A pinion between two racks makes a gripper's jaws move equally and in opposite directions.

- The racks are cut in round shafts whose axes lie 11.43 mm either side of the pinion's axis. Their pitch lines lie 7.7 mm from it, module 0.7, 20 degrees.
- Both shafts are the same part; the second is the first turned half round about the pinion's axis.
- It turns on a drawn-cup needle bearing, 8.75 mm outside and 6.35 mm long, pressed in.
- Its pocket is 17.1 mm across, with 6.49 mm between floor and cover.
- Each rack moves 12.7 mm, so the pinion swings 94.5 degrees.
- Worst load: 312 N at each rack, or 2.4 N m, shared over 5.3 mm of tooth width.
- Greased; 1,000 a year.

The pitch radius of 7.7 mm at module 0.7 gives 22 teeth. The number is even, so the racks, half a turn apart, meet the same tooth pattern. The tips measure 16.8 mm and clear the pocket by 0.15 mm.

At 312 N the contact stress on the flanks is about 920 MPa, which calls for a hard surface. The pinion is turned and hobbed from 16MnCr5, case-hardened, and then ground in the bore and on both faces.

The width of 6.35 mm matches the bearing and leaves 0.14 mm of end float. The bore is 8.73 mm, 0.02 mm under the cup. About 2.5 mm of rim remains under the tooth roots. Each gap is 0.07 mm wider than half the tooth pitch, so the teeth don't bind between two racks.

The part in CadQuery (millimetres):

```python
"""Pinion. A tooth gap lies on +X."""

import math
import cadquery as cq

INCH = 25.4
EDGE, MOUTH = 0.2, 0.3  # how far the gaps are cut past the tips; chamfer at the bore's mouth
MODULE, TEETH, PRESSURE_ANGLE, BACKLASH = 0.7, 22, 20, 0.07
PITCH_R, TOOTH_PITCH, ROOT_R = MODULE * TEETH / 2, math.pi * MODULE, 0.3 * MODULE
PINION_D, PINION_W = MODULE * (TEETH + 2), INCH / 4
NEEDLE_D = 11 / 32 * INCH

alpha = math.radians(PRESSURE_ANGLE)
base, root, tip = PITCH_R * math.cos(alpha), PITCH_R - 1.25 * MODULE, PINION_D / 2


def flank(r, side):
    roll = math.acos(min(base / r, 1))
    angle = (TOOTH_PITCH / 2 + BACKLASH) / (2 * PITCH_R) + math.tan(roll) - roll - math.tan(alpha) + alpha
    return r * math.cos(angle), side * r * math.sin(angle)


radii = [base + (tip + EDGE - base) * (k / 5) ** 1.5 for k in range(6)]
gap = (
    cq.Workplane("XY")
    .moveTo(*flank(root, -1))
    .lineTo(*flank(base, -1))
    .spline([flank(r, -1) for r in radii[1:]], includeCurrent=True)
    .lineTo(*flank(radii[-1], 1))
    .spline([flank(r, 1) for r in radii[-2::-1]], includeCurrent=True)
    .lineTo(*flank(root, 1))
    .close()
    .extrude(PINION_W)
    .edges("|Z")
    .edges("<X")
    .fillet(ROOT_R)
)
gaps = cq.Workplane("XY").polarArray(0, 0, 360, TEETH).eachpoint(gap.val())

pinion = (
    cq.Workplane("XY")
    .circle(tip)
    .extrude(PINION_W)
    .faces(">Z")
    .workplane()
    .cskHole(NEEDLE_D, NEEDLE_D + 2 * MOUTH, 90)
    .cut(gaps)
)

result = pinion
```
